This part carries an immersion coolant pump on its tank lid. It leads liquid from the last stage to the outlet, and holds the shaft seal, lower bearing and motor.

Heights are from the lid's top face, up positive; angles are from the side opposite the outlet.

- Lid: 140 mm opening; four M6 screws on a 160 mm circle, at 45°.
- Outlet: 3/4 NPT female, horizontal, above the lid.
- Pump stages: rim 108 mm outside, 106 inside, at −40, with a 0.5 mm gasket above it. Three M6 studs at radius 58, at 0°, 120° and 240°, tops at −19, each pull up to 5,250 N.
- Seal seat: 27 mm, its back at −18. Leakage returns to the tank.
- Bearing: 47 × 14 mm, from +6; thrust 450 N downward.
- Motor: IP54; face at +25, spigot 120 mm and 3.3 mm long, four M6 screws on 132 mm, at 45°. It must be able to breathe, and its condensate to leave above the lid when a push-in drain plug is pulled.
- Coolant at 10 bar and 90 °C.
- 10,000 a year.

The liquid has to turn from a ring round the shaft into a sideways pipe, so the passage must be cored. That points to sand-cast iron. The mould parts on the plane through shaft and outlet, with 1° of draft. One core forms the wet room and outlet passage, a second the hollow round the bearing boss.

The wet room is 86 mm across at its roof. Three ribs in it stop the swirl, and one carries a 5 mm drain from the splash chamber above the seal to the tank. The seal seat backs onto a shoulder 4 mm thick.

Each strap nut needs a flat behind it, which thins the wall to about 5.4 mm. At 10 bar the hoop stress there is about 1 × 43.6/5.4 = 8 MPa.

The outlet boss is an octagon, 44 mm across flats, so a spanner can hold it while the pipe is screwed in. Registers, bearing bore and seal bore are turned. A 4 mm hole lets condensate out from under the motor, above the lid; the drain plug shuts it in service. The motor breathes through a notch in the rim of its seat. Behind the notch, the 4 mm deep register leaves a slit of 4 − 3.3 = 0.7 mm under the spigot, which stops the 1 mm wire of IP54.

CAD program (CadQuery, mm):

```python
"""Pump head."""

from math import cos, radians, sin, tan
import cadquery as cq

FLANGE_D, FLANGE_T, PILOT_D, PILOT_H = 180, 9, 140, 4
TANK_PCD, TANK_HOLE = 160, 7.5
NECK_D, NECK_END, STACK_SPIGOT = 112, -39.5, 3
STOOL_D, STOOL_TOP, REGISTER_D, REGISTER_H = 143, 25, 120, 4
MOTOR_PCD, MOTOR_THREAD = 132, 12
FLAT_R, FLAT_TOP, LUG_TOP, LUG_T, NUT_SEAT_D = 49, -9, -30, 7, 10.5
PORT_X, PORT_Z, PORT_AF, PORT_FLAT, PORT_LENGTH = -121, 24, 44, 26, 20
NPT_D, NPT_TAPER, NPT_PITCH, NPT_DEPTH, NPT_BORE, NPT_BORED = 26.57, 1 / 16, 1.814, 14, 23.4, 20  # 3/4-14 NPT; the major diameter is the mouth's
NPT_END = NPT_D - NPT_DEPTH * NPT_TAPER  # it is cut on its taper, and drawn plain at the size of its inner end
VENT_X, VENT_W = 6, 12
SAND_DRAFT, CAST_R = 1, 3
WET_D, WET_ROOF, DRY_D, DRY_FLOOR = 86, -1, 112, 11
WEEP_D, WEEP_Z, WEEP_END = 4, DRY_FLOOR + 1.5, 50
SEAL_BOSS_D, SEAL_BOSS_END, BEARING_BOSS_D = 42, -25, 60
SPLASH_ROOM_D, SPLASH_FLOOR, DRAIN_D, DRAIN_Z = 30, -14, 5, -11.5
PASSAGE = [(-103, 24, 20, 20, 10), (-90, 21.5, 24, 19, 9), (-72, 12.5, 28, 14, 6), (-54, 3, 28, 18, 6),
           (-38, -8, 28, 22, 6), (-27, -15, 24, 16, 6)]
STACK_D = 108
SHEET = 1
STACK_R = STACK_D / 2
SPIGOT_R = STACK_R - SHEET - 0.05
STRAPS = 3
STUD_R = 58
STRAP_ANGLES = [360 / STRAPS * k for k in range(STRAPS)]
LOWER = (17, 26.6, 47, 14)
LOWER_Z = 6
BORE_CLIP_D = 49.5
BORE_GROOVE = 1.85
SEAT_D = 27
SEAT_HOLE = 19
SEAT_Z = -18
M6_CLEAR = 6.6


def slope(angle):
    return tan(radians(angle))


def polar(radius, angle):
    return radius * cos(radians(angle)), radius * sin(radians(angle))


def outline(points):
    """A sketch through corners (u, v) or (u, v, radius)."""
    corner_points = [p[:2] for p in points]
    sketch = cq.Sketch().polygon(corner_points + corner_points[:1])
    for u, v, radius in (p for p in points if len(p) == 3):
        sketch = sketch.reset().vertices(cq.selectors.NearestToPointSelector((u, v, 0))).fillet(radius)
    return sketch


def revolved(points):
    """Revolves the half section (r, z) about Z."""
    return cq.Workplane("XZ").placeSketch(outline(points)).revolve(360, (0, 0, 0), (0, 1, 0))


def across(points, reach):
    """Extrudes the section (y, z) from -reach to reach along X."""
    return cq.Workplane("YZ").workplane(offset=-reach).placeSketch(outline(points)).extrude(2 * reach)


def rod(d, z0, z1, at=((0, 0),), plane="XY"):
    """Cylinders from z0 up to z1, along the normal of the plane."""
    return cq.Workplane(plane).workplane(offset=z0).pushPoints(at).circle(d / 2).extrude(z1 - z0)


def turned(body, angle):
    return body.rotate((0, 0, 0), (0, 0, 1), angle)


def corners(circle):
    return [polar(circle / 2, 45 + 90 * k) for k in range(4)]


def make_ring(outside, bore, z0, length):
    return cq.Workplane("XY").workplane(offset=z0).circle(outside / 2).circle(bore / 2).extrude(length)


STUDS = [polar(STUD_R, a) for a in STRAP_ANGLES]


def passage(walled):
    """The outlet passage, or the elbow round it."""
    sections = []
    for x, z, width, height, wall in PASSAGE:
        plane = cq.Plane(origin=(x, 0, z), xDir=(0, 0, -1), normal=(1, 0, 0))
        sections.append(cq.Workplane(plane).ellipse(height / 2 + wall * walled, width / 2 + wall * walled + 0.01).val())
    return cq.Workplane(obj=cq.Solid.makeLoft(sections))


def head_outside():
    flange, stool, neck = FLANGE_D / 2, STOOL_D / 2, NECK_D / 2
    rim = FLANGE_T - flange * slope(SAND_DRAFT)
    half, flat = PORT_AF / 2, PORT_FLAT / 2
    shoulder = half - flat * slope(SAND_DRAFT)
    boss = (
        cq.Workplane("YZ", origin=(PORT_X, 0, PORT_Z))
        .polyline([(half, flat), (flat, shoulder), (0, half), (-flat, shoulder), (-half, flat),
                   (-half, -flat), (-flat, -shoulder), (0, -half), (flat, -shoulder), (half, -flat)])
        .close()
        .extrude(PORT_LENGTH + 8)
    )
    boss = boss.intersect(
        cq.Workplane("XZ", origin=(PORT_X, 0, PORT_Z))
        .polyline([(0, 0), (0, half + 4), (PORT_LENGTH - 2, half + 4), (PORT_LENGTH + 6, half - 8), (PORT_LENGTH + 6, 0)])
        .close()
        .revolve(360, (0, 0, 0), (1, 0, 0))
    )

    strap_flat = cq.Workplane("XY").placeSketch(
        outline([(FLAT_R - 0.6, -30), (FLAT_R, 0), (FLAT_R - 0.6, 30), (neck + 10, 30), (neck + 10, -30)])
    ).extrude(NECK_END)
    fall = FLANGE_T - rim
    flat_band = across([(-flange, LUG_TOP - fall), (0, LUG_TOP - 0.1), (flange, LUG_TOP - fall), (flange, FLAT_TOP + fall), (0, FLAT_TOP),
                        (-flange, FLAT_TOP + fall)], flange)

    # flange, drafted from the parting plane y = 0
    head = rod(FLANGE_D, 0, FLANGE_T).intersect(
        across([(-flange - 1, 0), (flange + 1, 0), (flange + 1, rim), (0, FLANGE_T), (-flange - 1, rim)], flange + 1)
    )
    # stack spigot, neck, tank pilot and motor stool
    head = head.union(
        revolved([(0, NECK_END - STACK_SPIGOT), (SPIGOT_R - 0.5, NECK_END - STACK_SPIGOT), (SPIGOT_R, NECK_END - STACK_SPIGOT + 0.5),
                  (SPIGOT_R, NECK_END), (neck, NECK_END), (neck, -PILOT_H - 1.5, 2), (PILOT_D / 2 - 0.05, -PILOT_H), (PILOT_D / 2 - 0.05, 1),
                  (stool + 5, 1), (stool + 5, rim - 0.5), (stool, rim + 1, CAST_R), (stool, STOOL_TOP), (0, STOOL_TOP)])
    )
    # lugs for the strap studs, with a flat behind each nut
    lug_plane = cq.Workplane("XY", origin=(0, 0, LUG_TOP))
    lug = lug_plane.placeSketch(outline([(FLAT_R, -20), (STUD_R + 9, 0, 6.5), (FLAT_R, 20)])).extrude(-LUG_T)
    for angle in STRAP_ANGLES:
        head = head.union(turned(lug, angle))
    for angle in STRAP_ANGLES:
        head = head.cut(turned(strap_flat, angle).intersect(flat_band))
    head = head.union(lug_plane.pushPoints([STUDS[0]]).circle(NUT_SEAT_D / 2).extrude(-2))
    head = head.union(
        lug_plane.pushPoints([(STUDS[1][0], 0)]).slot2D(2 * STUDS[1][1] + NUT_SEAT_D, NUT_SEAT_D, 90).extrude(-2)
    )
    # outlet: saddle, elbow and spanner boss
    saddle = outline([(-stool + 6, 2), (-stool + 6, 19), (-stool - 4, 17, CAST_R), (-flange + 4, rim), (-flange + 4, 2)])
    head = head.union(cq.Workplane("XZ").placeSketch(saddle).extrude(half, both=True, taper=SAND_DRAFT))
    return head.union(passage(True)).union(boss)


def wet_room():
    """The room over the last impeller. Three ribs stop the swirl, and one carries the drain"""
    low, wet, boss = NECK_END - STACK_SPIGOT - 3, WET_D / 2, SEAL_BOSS_D / 2
    room = revolved([(0, low), (wet + 1, low), (wet, WET_ROOF, 4), (boss + 0.5, WET_ROOF, 4), (boss, SEAL_BOSS_END, 2), (0, SEAL_BOSS_END)])
    rib = cq.Workplane("YZ").placeSketch(
        outline([(-8, WET_ROOF + 1), (-7, DRAIN_Z - 8, 5), (7, DRAIN_Z - 8, 5), (8, WET_ROOF + 1)])
    ).extrude(wet + 2)
    for angle in STRAP_ANGLES:
        room = room.cut(turned(rib, angle))
    return room.union(passage(False))


def dry_room():
    """The hollow round the bearing boss"""
    room = revolved([(BEARING_BOSS_D / 2, STOOL_TOP + 3), (BEARING_BOSS_D / 2 + 1, DRY_FLOOR, 4), (DRY_D / 2 - 1, DRY_FLOOR, 4), (DRY_D / 2, STOOL_TOP + 3)])
    return room.cut(passage(True))


seat, groove = LOWER[2] / 2, LOWER_Z + LOWER[3]
head = head_outside().cut(wet_room()).cut(dry_room())
# mounting face, motor face and register
head = head.cut(make_ring(FLANGE_D, PILOT_D - 0.1, -PILOT_H, PILOT_H))
head = head.cut(rod(STOOL_D + 4, STOOL_TOP, STOOL_TOP + PORT_AF))
head = head.cut(make_ring(REGISTER_D, DRY_D - 4, STOOL_TOP - REGISTER_H, REGISTER_H))
# bearing seat, splash room and seal seat
head = head.cut(
    revolved([(0, STOOL_TOP), (seat + 0.5, STOOL_TOP), (seat, STOOL_TOP - 1), (seat, LOWER_Z), (seat - 3.5, LOWER_Z),
              (SPLASH_ROOM_D / 2, LOWER_Z - 2), (SPLASH_ROOM_D / 2, SPLASH_FLOOR), (SEAT_HOLE / 2, SPLASH_FLOOR), (SEAT_HOLE / 2, SEAT_Z),
              (SEAT_D / 2, SEAT_Z), (SEAT_D / 2, SEAL_BOSS_END + 1.5), (SEAT_D / 2 + 0.5, SEAL_BOSS_END), (0, SEAL_BOSS_END)])
)
head = head.cut(rod(BORE_CLIP_D, groove, groove + BORE_GROOVE))
head = head.cut(rod(TANK_HOLE, 0, FLANGE_T + 1, corners(TANK_PCD)))
head = head.cut(rod(6, STOOL_TOP - MOTOR_THREAD, STOOL_TOP, corners(MOTOR_PCD)))
head = head.cut(rod(5, STOOL_TOP - MOTOR_THREAD - 3, STOOL_TOP, corners(MOTOR_PCD)))
head = head.cut(rod(M6_CLEAR, NECK_END, LUG_TOP, STUDS))
# the motor breathes through the notch
head = head.cut(
    cq.Workplane("XY", origin=(VENT_X, -MOTOR_PCD / 2, STOOL_TOP - REGISTER_H))
    .box(VENT_W, 20, REGISTER_H, centered=(True, True, False))
)
# outlet thread
head = head.cut(
    cq.Workplane(obj=cq.Solid.makeCone(NPT_BORE / 2 + NPT_PITCH, NPT_BORE / 2, NPT_PITCH,
                                       cq.Vector(PORT_X, 0, PORT_Z), cq.Vector(1, 0, 0)))
)
head = head.cut(rod(NPT_END, PORT_X, PORT_X + NPT_DEPTH, [(0, PORT_Z)], "YZ"))
head = head.cut(rod(NPT_BORE, PORT_X, PORT_X + NPT_BORED, [(0, PORT_Z)], "YZ"))
# with the drain plug pulled, condensate leaves the floor under the motor, above the tank lid
head = head.cut(rod(WEEP_D, WEEP_END, STOOL_D / 2 + 1, [(0, WEEP_Z)], "YZ"))
# seal leakage runs back to the tank
head = head.cut(rod(DRAIN_D, 0, FLAT_R + 1, [(0, DRAIN_Z)], "YZ"))

result = head
```
